In a wafer robot's lift, three flat inductive switches have to be held beside the moving carriage, on a support that stands between two plates 284 mm apart. Each plate has a 4.5 mm hole for an M4 screw, 102 mm from the column axis, and the lower plate ends 109 mm from that axis. A steel pin on the carriage passes with its tip 91.5 mm from the axis, and the switches must sense it 47.5, 103.5 and 231.5 mm above the lower plate. Each switch is 20 × 8 × 4.7 mm, senses steel to 2 mm, and has a countersunk M3 hole 10 mm below its eye. Other posts carry the frame. We need 300 a year.

The pin's tip is 10.5 mm from the support's centreline. Less the 4.7 mm switch, that leaves 5.8 mm for half the support's width plus the sensing gap. A 10 mm square bar takes 5 mm and leaves 0.8 mm, well inside the 2 mm range. Its flat face is also wider than the 8 mm switch, and its outer face stays 2 mm inside the plate's edge.

With only switches to carry, plain 6061 bar is enough, and its sides need no milling. Its ends do need facing: the frame's posts already hold the plates 284 mm apart, and a sawn bar, a few tenths long or short, would bend them when its screws are tightened. It is sawn a little long, and both ends are faced square to 284 mm, +0/−0.1 mm. Each end has an M4 thread 11 mm deep. Three M3 cross holes at 37.5, 93.5 and 221.5 mm put the eyes at their heights. They are drilled and tapped in a jig, which fixes the switch spacing. The bar can be turned square to the pin before the end screws are tightened.

The model, in CadQuery:

```python
"""Switch post."""

import cadquery as cq

UNC_4_40 = 2.845
PITCH = {2: 0.4, 2.5: 0.45, UNC_4_40: 0.635, 3: 0.5, 4: 0.7, 5: 0.8}
LIFT_RANGE = (-56, 128)  # buffer to buffer; the limit switches trip 3 before each, which leaves a stroke of 178
BASE_T = 14
CARRIAGE_Z, CARRIAGE_T = 110, 15
TOP_Z = 298
CAGE_H = TOP_Z - BASE_T
SWITCH_POST_W = 10
SWITCH_SCREW_D = 3
SWITCH_SCREW_X = -4
SWITCH_EYE_X = 6
LIFT_FLAG_Z = CARRIAGE_T / 2
LIFT_SWITCH_Z = [CARRIAGE_Z + LIFT_FLAG_Z + lift - SWITCH_EYE_X for lift in (LIFT_RANGE[0], 0, LIFT_RANGE[1])]
SWITCH_POST_TAP_D, SWITCH_POST_TAP_DEPTH = 4, 11
SWITCH_POST_CROSS = [z + SWITCH_SCREW_X - BASE_T for z in LIFT_SWITCH_Z]


def tap_drill(d):
    return round(round((d - PITCH[d]) / 0.05) * 0.05, 2)


def tapped_hole(body, face, d, depth):
    """A thread d across and depth deep, with the tap drill two pitches deeper."""
    return body.faces(face).workplane().cboreHole(tap_drill(d), d, depth, depth + 2 * PITCH[d])


post = cq.Workplane("XY").box(SWITCH_POST_W, SWITCH_POST_W, CAGE_H, centered=(True, True, False))
for face in ("<Z", ">Z"):
    post = tapped_hole(post, face, SWITCH_POST_TAP_D, SWITCH_POST_TAP_DEPTH)

cross_holes = (
    cq.Workplane("YZ")
    .pushPoints([(0, z) for z in SWITCH_POST_CROSS])
    .circle(SWITCH_SCREW_D / 2)
    .extrude(SWITCH_POST_W, both=True)
)

result = post.cut(cross_holes)
```
